Please design the floor, left side and roof of a computer case, 320 mm high and 480 deep. It weighs up to 14 kg complete and can hang by its left side. We build 3,000 a year. Origin: front left lower corner; x right, y back, z up. A removable cover butts against roof and floor at x=183; inner rails start at x=172.5. Nothing may stand proud outside.

- Left (y,z), 7 mm clinch posts: y 225.4/297.79 at z 16.56/174.04/298.5; (429.87,16.56); y 452.73 at z 174.04/298.5.
- Left, 4.2 mm clinch posts: (40,195), (40,280), (297.79,219.76), (297.79,240.08), (452.73,219.76).
- Floor (x,y), 4.2 mm posts: x 56/164 at y 45/175; (94.9,290).
- M3 countersunk screws, undercut heads 5.6 mm wide and 0.7 deep: roof (100,19.5), (37,129), (158,129), x 22.5/87.5/134/168 at y 472; left (128,185), (128,280), (472,20), (472,150); floor x 22.5/90/135 at y 471.
- M4 bracket screws, y 74/240/406: floor x 10/169, left z 10/289.
- Screwdriver access, left: (7.5,11), (7.5,165.5).

Three sides in one sheet need only two bends and no corner joints, so the shell is a U of 1.2 mm zinc-coated steel, DX51D. It is turret punched, folded to a 1 mm inside radius and powder coated, with laps and threads left bare. Roof and floor end at x = 183, which leaves 10.5 mm over each rail for spot welds.

The bracket screws carry the case. 14 kg is 137 N, or 23 N of shear on each of six. On a wall the weight also hangs about 100 mm out, which pulls on the upper three, 289 mm above the lower edge, with 137 x 100 / 289 / 3 = 16 N each. Plain 1.2 mm sheet would hold under two turns of M4, so these holes are extruded inward to 2.1 mm, which gives three turns and keeps the outside flat.

M3 holes are countersunk to 5.6 mm so that the heads lie flush. Post holes are drawn 6.9 and 4.1 mm, 0.1 under the posts, as press fits; for clinching they are punched to the post maker's size. Two 8 mm holes near the front edge let a screwdriver through.

The model, in FreeCAD:

```python
"""Shell."""

import FreeCAD as App
import Part
from FreeCAD import Vector

T, SHELL_T, R = 1, 1.2, 1  # thicknesses, inside radius
SINK_DEPTH = 0.7
SINK_D = 5.6
WIDTH, DEPTH, HEIGHT = 200, 480, 320
SHELL_W = 183
PANEL_SCREW_Y = 7.5
BAND_SCREW_Z = 165.5
HINGE_Z = 11
SLOT_WALL = 464
POST_D = 7
STUD_D = 4.2
CLINCH = 0.1
DATUM_Y, DATUM_Z = SLOT_WALL + T - 12.27, 298.5  # ATX hole A
ATX_HOLES = [(0, 0), (0, 124.46), (22.86, 281.94), *[(a, b) for a in (154.94, 227.33) for b in (0, 124.46, 281.94)]]
MICRO_HOLES = [(0, 78.74), (154.94, 58.42), (154.94, 78.74)]  # micro ATX B, R and S: short clinch posts, which take screw-in posts that stay out under a full-size board
HOLDER_Y = 32
GUIDE_Y = (60, 120)
SWING_X = 90
SWING_Y = 471
STOP_R = 45
CHEEK_X = 97
FOOT_LOCK_AT = (189, 290)

# The outside of each sheet, facing out: origin, the two directions of its points, normal
X, Y, Z = Vector(1, 0, 0), Vector(0, 1, 0), Vector(0, 0, 1)
TOP = (Vector(0, 0, HEIGHT), X, Y, Z)  # points are (x, y)
SIDE = (Vector(0, 0, 0), Z, Y, Vector(-1, 0, 0))  # points are (z, y)
FLOOR = (Vector(0, 0, 0), Y, X, Vector(0, 0, -1))  # points are (y, x)

INTAKE_TOP = [(WIDTH / 2, 19.5)]
HOLDER_PINS = [(z, HOLDER_Y + 8) for z in (195, 280)]
GUIDE_TOP = [(x, GUIDE_Y[1] + 9) for x in (37, 158)]
GUIDE_LEFT = [(z, GUIDE_Y[1] + 8) for z in (185, 280)]
REAR_SCREW_Y = 472
STOP_POST = [(FOOT_LOCK_AT[1], CHEEK_X - STUD_D / 2)]  # this post stops the swing-out power supply when it shuts, with its screw holes in line
REAR_TOP = [(x, REAR_SCREW_Y) for x in (22.5, 87.5, 134, 168)]
REAR_LEFT = [(z, REAR_SCREW_Y) for z in (20, 150)]
REAR_FLOOR = [(SWING_Y, x) for x in (22.5, SWING_X, SWING_X + STOP_R)]  # the last two hold the pivot and the open stop of the swing-out power supply
BRACKET_Y = (74, 240, 406)
BRACKET_FLOOR = [(y, x) for x in (10, 169) for y in BRACKET_Y]
BRACKET_LEFT = [(z, y) for z in (10, 289) for y in BRACKET_Y]
POSTS, MICRO_POSTS = ([(DATUM_Z - b, DATUM_Y - a) for a, b in pattern] for pattern in (ATX_HOLES, MICRO_HOLES))
FLOOR_POSTS = [(y, x) for x in (56, 164) for y in (45, 175)]


def cones(plane, points, d1, d2, h):
    """Cones, or cylinders if d1 == d2, from the outside of one sheet inwards."""
    origin, u, v, normal = plane
    inward = normal * -1
    places = [origin + u * a + v * b for a, b in points]
    if d1 == d2:
        return [Part.makeCylinder(d1 / 2, h, p, inward) for p in places]
    return [Part.makeCone(d1 / 2, d2 / 2, h, p, inward) for p in places]


def holes(body, plane, points, d, h=SHELL_T):
    """Holes in one sheet."""
    return body.cut(cones(plane, points, d, d, h))


def countersinks(body, plane, points):
    d = SINK_D - 2 * SINK_DEPTH
    return holes(body, plane, points, d).cut(cones(plane, points, SINK_D, d, SINK_DEPTH))


def collars(body, plane, points, thread, h):
    """Extruded and tapped holes in one sheet."""
    d = thread + SHELL_T
    body = body.fuse(cones(plane, points, d, d, SHELL_T + h)).removeSplitter()
    return holes(body, plane, points, thread, SHELL_T + h)


def round_left(box, r):
    """Fillet the two long edges on the left."""
    edges = [e for e in box.Edges if e.BoundBox.XMax < SHELL_W / 2 and e.BoundBox.YLength > DEPTH / 2]
    return box.makeFillet(r, edges)


inside = round_left(
    Part.makeBox(SHELL_W - SHELL_T, DEPTH, HEIGHT - 2 * SHELL_T, Vector(SHELL_T, 0, SHELL_T)), R
)
shell = round_left(Part.makeBox(SHELL_W, DEPTH, HEIGHT), R + SHELL_T).cut(inside)

shell = holes(shell, SIDE, [(z, PANEL_SCREW_Y) for z in (HINGE_Z, BAND_SCREW_Z)], 8)  # ways in for the door pivot and band screw
shell = holes(shell, SIDE, POSTS, POST_D - CLINCH)
shell = holes(shell, SIDE, MICRO_POSTS + HOLDER_PINS, STUD_D - CLINCH)
shell = holes(shell, FLOOR, FLOOR_POSTS + STOP_POST, STUD_D - CLINCH)
shell = countersinks(shell, TOP, INTAKE_TOP + GUIDE_TOP + REAR_TOP)
shell = countersinks(shell, SIDE, GUIDE_LEFT + REAR_LEFT)
shell = countersinks(shell, FLOOR, REAR_FLOOR)
# M4, for the accessory feet or wall brackets
shell = collars(shell, FLOOR, BRACKET_FLOOR, 4, 0.9)
shell = collars(shell, SIDE, BRACKET_LEFT, 4, 0.9)

result = shell.removeSplitter()
Part.show(result)
```
